A switch housing hangs on live busbars by three of these; they also insulate and guide the clamp behind each bar. Zero is the bar's top edge at its front face, on the clamp's centre line, z forward.

- Bar: 5 or 10 thick, up to 30 high; the part rests on its top edge.
- Steel claw: 35.1 wide, y -14 to 10.2, back at z -13 on a 5 mm bar. It slides back 5.5 mm and must stop there.
- Copper strap: 25 wide, flat on the bar's face. It leaves downward in one place and upward in the other two.
- Pressure plate, clamped to the strap: ears 33 wide overall, y -27.6 to -16.6, z 4.8 to 8.2. 
- Housing: flat seats at z 19, 3.5 mm screws at x ±22.5, y -24.

A hard pull on the switch handle can bring 650 N forward on one of them. 60,000 a year.

The part touches bar, claw and strap, all of them live, so it is moulded in PA6-GF30 V0: insulating, flame retardant and stiff enough to hang the switch on.

It is a hood with 2 mm walls, 40.4 wide, closed behind the claw and, except at the strap's channel, above it. Rails at its sides guide the claw, and the inner back face at z -18.5 stops it after 5.5 mm. A throat open to z -10.5 takes the 10 mm bar; two side slides form it.

The 650 N goes through the plate's ears. The hood has a ledge about 4 thick behind them, beside a 26 mm channel for the strap. Each ear bears on about 3.5 x 11 mm, so the pressure is 650 / 77 = 8.4 MPa. The steel clamp thus holds the housing, without plastic in the clamping loop itself.

Two ears, 4 thick, take the housing screws.

CAD program (FreeCAD, mm):

```python
"""Hook cap. Hangs on the busbar's top edge, and guides and insulates the claw."""

import math

import FreeCAD as App
import Part
from FreeCAD import Vector

DRAFT = 0.6
HALF = 105
MID = 137
BAR_W = 30
BAR_ROOM = 10.5
BACK = 19
CU_T = 4.76
STRAP_W = 25
CLAW_Y = (-14, 10.2)
PLATE_EAR_Y = (-27.6, -16.6)
CAP_HALF, CAP_WAIST, CAP_Y, CAP_BACK, CAP_WALL, CAP_EAR, EAR_T = 20.2, 18.9, (-11.7, 12.7), -20.5, 2, (22.5, -24), 4


def taper(length):
    return length * math.tan(math.radians(DRAFT))


def pad(xs, ys, zs):
    """A drafted block. Its sizes hold at the first, upper value along z, and it tapers toward the second."""
    depth = zs[0] - zs[1]
    inset = taper(depth)
    wedge = Part.makeWedge(xs[0], 0, ys[0], ys[0] + inset, xs[0] + inset,
                           xs[1], depth, ys[1], ys[1] - inset, xs[1] - inset)
    # the wedge narrows along its y, which is turned to point down
    return wedge.rotated(Vector(0, 0, 0), Vector(1, 0, 0), -90).translated(Vector(0, 0, zs[0]))


def about(middle, width):
    return middle - width / 2, middle + width / 2


def across(profile, xs):
    """A side profile (z, y) extruded from one x to another."""
    points = [Vector(xs[0], y, z) for z, y in profile]
    return Part.Face(Part.makePolygon(points + points[:1])).extrude(Vector(xs[1] - xs[0], 0, 0))


def cap_body(inset, front):
    """A side profile between two drafted flanks."""
    low, high, back, lean = CAP_Y[0] + inset, CAP_Y[1] - inset, CAP_BACK + inset, 0.4
    body = across([(front, low), (back, low + lean), (back, high - lean), (front, high)], (-2 * HALF, 2 * HALF))
    for radius, y in ((7 - inset, high - lean), (4 - inset, low + lean)):
        edges = [e for e in body.Edges
                 if abs(e.CenterOfMass.z - back) < 1e-4 and abs(e.CenterOfMass.y - y) < 1e-4]
        body = body.makeFillet(radius, edges)
    return body.common(pad((-CAP_HALF + inset, CAP_HALF - inset), (-2 * MID, 2 * MID), (front, CAP_BACK - 1)))


def cap_room():
    """The claw's way between four rails, the strap's channel, and the pocket of the pressure plate's ears."""
    return cap_body(CAP_WALL, BACK).multiFuse([
        pad(about(0, 2 * (CAP_HALF - CAP_WALL)), (CLAW_Y[0] - 0.4, 1), (BACK, -BAR_ROOM)),
        pad(about(0, STRAP_W + 1), (-BAR_W - 5, CAP_Y[1] + 5), (BACK, -0.5)),
        pad(about(0, 2 * (CAP_WAIST - CAP_WALL)), (PLATE_EAR_Y[0] - 0.4, PLATE_EAR_Y[1] + 0.4), (BACK, CU_T)),
    ]).removeSplitter()


def slot(radius, z):
    x, y = CAP_EAR
    a, b = Vector(-x, y - radius, z), Vector(x, y - radius, z)
    c, d = Vector(x, y + radius, z), Vector(-x, y + radius, z)
    return Part.Wire([
        Part.LineSegment(a, b).toShape(),
        Part.Arc(b, Vector(x + radius, y, z), c).toShape(),
        Part.LineSegment(c, d).toShape(),
        Part.Arc(d, Vector(-x - radius, y, z), a).toShape(),
    ])


cap = cap_body(0, BACK)
cap = cap.fuse(pad((-CAP_HALF, CAP_HALF), (PLATE_EAR_Y[1], 0), (BACK, 0.5))).removeSplitter()
cap = cap.fuse(pad((-CAP_WAIST, CAP_WAIST), (-BAR_W, 0), (BACK, 0.5))).removeSplitter()

# ears
ears = Part.makeLoft([slot(4, BACK), slot(4 - taper(EAR_T), BACK - EAR_T)], True, True)
for x in (-CAP_EAR[0], CAP_EAR[0]):
    ears = ears.cut(Part.makeCone(1.9, 1.9 + taper(EAR_T), EAR_T, Vector(x, CAP_EAR[1], BACK), Vector(0, 0, -1)))
cap = cap.fuse(ears).removeSplitter()

cap = cap.cut(cap_room())
cap = cap.cut(Part.makeBox(2 * BAR_W, BAR_W, BAR_ROOM + 0.5, Vector(-BAR_W, -BAR_W, -BAR_ROOM)))

result = cap.removeSplitter()
Part.show(result)
```
